Wires cross a robot's joint along its axis, through a fast hollow motor shaft. A sleeve is needed that turns with the slow output, shields the wires, and shows the output's angle at the far end.

Heights are from the joint's cross axis, negative toward the output.
- Output flange: an 18.4 mm bore from −65 to −59 mm holds the sleeve by itself.
- Motor shaft and its encoder hub: 20 mm bore, −58 to 36.3 mm, at up to 3,030 rpm. It must never touch.
- Magnetic encoder ring: 18.4 mm bore, 3 mm high, nominally from 37.9 mm. It must slide 0.9 mm either way to set its gap.
- Wires: as much room as possible, at least 15 mm, with a push-in bush at the output end.
- Load: the wires' rubbing and twist only.
- The ring's magnetic field must not be disturbed.
- Quantity: 12,000 a year.

Room is the whole problem: wires inside, a spinning bore outside. A sleeve 19 mm across keeps 0.5 mm from the shaft all round, and a 1.5 mm wall leaves a 16 mm bore. As the load is only the wires' own, 6061 is strong enough, and it doesn't disturb the magnet. Drawn tube of this size needs turning at its ends only.

The output end is turned to 18.46 mm, a press fit of 0.06 mm in the flange. The step up to 19 mm stops against the flange's inner face and sets the height. No other part supports the sleeve, so it stands 100.8 mm free.

At the far end an 18.4 mm seat runs from 37.0 to 41.8 mm. That is the ring's 3 mm and 0.9 mm to each side, so the gap can be set after assembly. Broken edges spare the wires.

The model, in CadQuery:

```python
"""Large hollow axle."""

import cadquery as cq

EDGE = 0.3  # edge break
PLATE = 4
POST = 8  # bearing plate to board
BOARD = 1.6
STANDOFF = (15, 10)  # under and over the rear plate
RING = (4.6, 3)  # output encoder ring: wide, high
RING_GAP, RING_SHIFT = 0.5, 0.9  # to its head, set with a feeler gauge; it slides this far each way on the axle
SENSOR = (10, 13, 3.2, 4)  # each of the output encoder's two heads: deep, wide, high, its screw to one side

# Radii and heights in the module.
gear_z = (-59, -49, -25)  # rigid ring's face, bearing's face, brim's back
flange_plate = 6
barrel_top = 16  # of the motor barrel
axle = (8, 9.5, 0.03)  # radii: bore, outside, interference in the flange

flange_z = gear_z[0] - flange_plate
plate_top = barrel_top + PLATE
board_z = plate_top + POST
board_top = board_z + BOARD
rear_z = board_top + STANDOFF[0]
ring_z = rear_z - SENSOR[2] - RING[1] - RING_GAP
axle_seat = axle[1] - 0.3


def axle_section():
    """The wires cross the joint in it, and it brings the output's angle back to the board."""
    bore, outside, tight = axle
    seat, step, top = axle_seat, ring_z - RING_SHIFT, ring_z + RING[1] + RING_SHIFT
    return [
        (bore, flange_z),
        (seat + tight, flange_z),
        (seat + tight, gear_z[0]),
        (outside, gear_z[0]),
        (outside, step),
        (seat, step),
        (seat, top),
        (bore, top),
    ]


result = (
    cq.Workplane("XZ")
    .polyline(axle_section())
    .close()
    .revolve(360, (0, 0, 0), (0, 1, 0))
    .faces("<Z or >Z")
    .edges()
    .chamfer(EDGE)
)
```
